Inside a robot's forearm a long shaft takes a motor's turning to the wrist, at 3,060 rpm and up to 28 N m. Measured from its rear end, a coupling with a 14.99 mm bore and a 5 mm keyway grips the first 33 mm and holds them square. A needle bearing for a 15 mm journal is centred at 791 mm. At 845 mm a splined tip is shrunk in; its plug is 10.035 mm thick and 30 long. From 37 mm on, the shaft runs inside another turning tube with a 16.6 mm bore and must not touch it. It runs in clean, dry air, and 300 are needed each year.

Whirl decides this part. Between coupling and needle bearing 758 mm are free, and a 15 mm steel bar held square at one end whirls at about 5,000 rpm over that length. With both ends free to tilt it would be 3,200, too near the running speed, so the coupling's grip has to be tight: I make the shaft 15.01 mm.

It keeps that diameter for the first 780 mm. That suits turning and grinding, and leaves 0.8 mm to the tube around it. But the needle bearing wants a journal of 15 h5, 14.992 to 15.000 mm, and a shaft of 15.01 mm from end to end gives it one at least 0.01 mm too thick, which eats into its play. So I grind the shaft to 15 h5 from 780 to 805 mm, and make it 14.9 mm from there to the front end: the shrunk tip swells that end by 0.023 mm, and it must still slide in through the needles. A keyway 22 mm long and 3 deep lies within the coupling. The front end is bored 10 mm, 31 deep, for the tip.

Taking the keyed section as a 12 mm bar, 28 N m gives 83 MPa of shear; the bored end sees 54. The shrunk tip loads that end far more: its 0.035 mm of interference stretches the wall round the bore with about 520 MPa and presses on it with 200, together some 650. So I use 42CrMo4, quenched and tempered to yield at 750 MPa or more, which also lets the needle journal be hardened.

The model, in FreeCAD:

```python
"""A6 shaft, along z. Its rear end, from which the brief measures, lies at z = -136, and its front end at z = 709."""

import FreeCAD as App
import Part
from FreeCAD import Vector

SEAT = 0.01  # a shaft over its nominal size, or a bore under it, where rings and hubs are pressed in place
LEAD = 0.5  # lead-in chamfer
DRILL_POINT = 0.3  # height of a 118 degree point, in diameters


def revolved(profile):
    """Revolves a closed half section, given in (radius, z), about the z axis."""
    points = [Vector(r, 0, z) for r, z in profile]
    face = Part.Face(Part.makePolygon(points + points[:1]))
    return face.revolve(Vector(0, 0, 0), Vector(0, 0, 1), 360)


def slot(length, width, x, z):
    """A slot along z, facing +x."""
    r = width / 2
    z0, z1 = z - length / 2 + r, z + length / 2 - r
    a, b = Vector(x, -r, z0), Vector(x, -r, z1)
    c, d = Vector(x, r, z1), Vector(x, r, z0)
    return Part.Face(Part.Wire([
        Part.LineSegment(a, b).toShape(),
        Part.Arc(b, Vector(x, 0, z1 + r), c).toShape(),
        Part.LineSegment(c, d).toShape(),
        Part.Arc(d, Vector(x, 0, z0 - r), a).toShape(),
    ]))


KEY_WIDTH, KEY_SINK, KEY_LENGTH = 5, 3, 22  # DIN 6885 A

ARM_REAR = -80
PLATE = 20
SPACER = 80
SHAFT_D = 15
COUPLING_STEP = 44
A6_SLEEVE_Z0 = 721
A6_NECK_LENGTH = 8
TIP_LENGTH = 30
TIP_COLLAR = 4
A6_TIP_D = 10
A6_SHAFT = (ARM_REAR - PLATE - SPACER + COUPLING_STEP, A6_SLEEVE_Z0 - A6_NECK_LENGTH - TIP_COLLAR)
NEEDLE_JOURNAL = (A6_SHAFT[0] + 780, A6_SHAFT[0] + 805)  # ground to 15 h5
FRONT_END_D = 14.9  # the shrunk tip swells this end, which must still pass the needles

rear, front = A6_SHAFT
rear_r = (SHAFT_D + SEAT) / 2
front_r = FRONT_END_D / 2
rod = revolved([
    (0, rear),
    (rear_r - LEAD, rear),
    (rear_r, rear + LEAD),
    (rear_r, NEEDLE_JOURNAL[0]),
    (SHAFT_D / 2, NEEDLE_JOURNAL[0]),
    (SHAFT_D / 2, NEEDLE_JOURNAL[1]),
    (front_r, NEEDLE_JOURNAL[1]),
    (front_r, front - LEAD),
    (front_r - LEAD, front),
    (0, front),
])

# The keyway, toward +x
keyway = slot(KEY_LENGTH, KEY_WIDTH, SHAFT_D / 2 - KEY_SINK, rear + 16).extrude(Vector(KEY_SINK + 1, 0, 0))

# The reamed socket of the tip, with its lead-in
tip_r = A6_TIP_D / 2
bottom = front - TIP_LENGTH - 1
tip_socket = revolved([
    (0, bottom - A6_TIP_D * DRILL_POINT),
    (tip_r, bottom),
    (tip_r, front - LEAD),
    (tip_r + LEAD + 0.5, front + 0.5),
    (0, front + 0.5),
])

result = rod.cut(keyway).cut(tip_socket)
Part.show(result)
```
